- Carries the thrust of a small water ram into two bearings, and rocks with it.
- Datum: the rocking axis, where it crosses the ram's axis at right angles.
- Ram: barrel 16.5 mm across; its closed end stands 2.1 mm behind the datum. A nozzle, 4.45 mm at its root and 7.5 mm long, points backward on the ram's axis. A hose must still push on to it.
- Bearings: discs 3 mm thick in two side plates, whose inner faces are 31 mm apart. Each disc has a cross-shaped hole with arms 10.2 mm long and 3.2 mm wide. Another plate, 3 mm thick, fills the arm across the ram; the arm along the ram is free.
- Thrust: 24 N backward.
- Made for 20,000 kits a year, built by children without tools.

The free arm of each cross ends 5.1 mm behind the axis, and the barrel ends at 2.1 mm. That leaves exactly 3 mm, so a flat plate of 3 mm MDF fits between the barrel and the ends of the arms.

The plate is 30.6 mm long, with 0.4 mm of play between the side plates. A peg at each end, 3 mm wide and 3 mm long, lies in the free arm through the disc's full thickness. The body is 18 mm wide and so backs the whole barrel.

A 4.75 mm hole passes the nozzle without touching it, so the thrust goes through the barrel's end. Behind the plate 4.5 mm of nozzle is left for the hose. At the hole the bending stress is about 139 / 19.9 = 7 MPa, and at a peg's root 12 × 1.5 / 4.5 = 4 MPa. The outline is laser cut.

The part in OpenSCAD (millimetres):

```openscad
// Barrel seat. Takes the water ram's thrust; its pegs lie in the free arms of the bearing discs' crosses.
//
// The origin is the middle of the plate, 3.6 mm behind the rocking axis; y runs along that axis, z forward along the ram.

$fn = 96;

T = 3;  // thin MDF
RUN = 0.4;  // play where a cut edge runs on another plate
BARREL_PLAY = 0.3;  // a cut seat is so much larger than its bought barrel
LEAD = 0.6;  // lead-in at the corners of a tab
LUER_TIP = 4;
LUER_L = 7.5;
LUER_TAPER = 0.06;
LUER_ROOT = LUER_TIP + LUER_TAPER * LUER_L;
NOZZLE_HOLE = LUER_ROOT + BARREL_PLAY;  // the ram's nozzle passes this plate; its hose, swollen to 5.6, butts against the plate's back
MAST_IN = 15.5;
SEAT_PLATE_W = 18;
CORNER_R = 3;
eps = 0.01;

// A plain tab along +y, with lead-in; its root reaches eps into the plate.
module peg(length, width) {
    half = width / 2;
    polygon([
        [-half, -eps], [half, -eps],
        [half, length - LEAD], [half - LEAD, length],
        [LEAD - half, length], [-half, length - LEAD]
    ]);
}

module rounded_rectangle(width, height, r) {
    offset(r = r)
        square([width - 2 * r, height - 2 * r], center = true);
}

linear_extrude(height = T, center = true)
    difference() {
        union() {
            rounded_rectangle(SEAT_PLATE_W, 2 * MAST_IN - RUN, CORNER_R);
            for (a = [0, 180])
                rotate(a)
                    translate([0, MAST_IN - RUN / 2])
                        peg(T, T);
        }
        circle(d = NOZZLE_HOLE);
    }
```
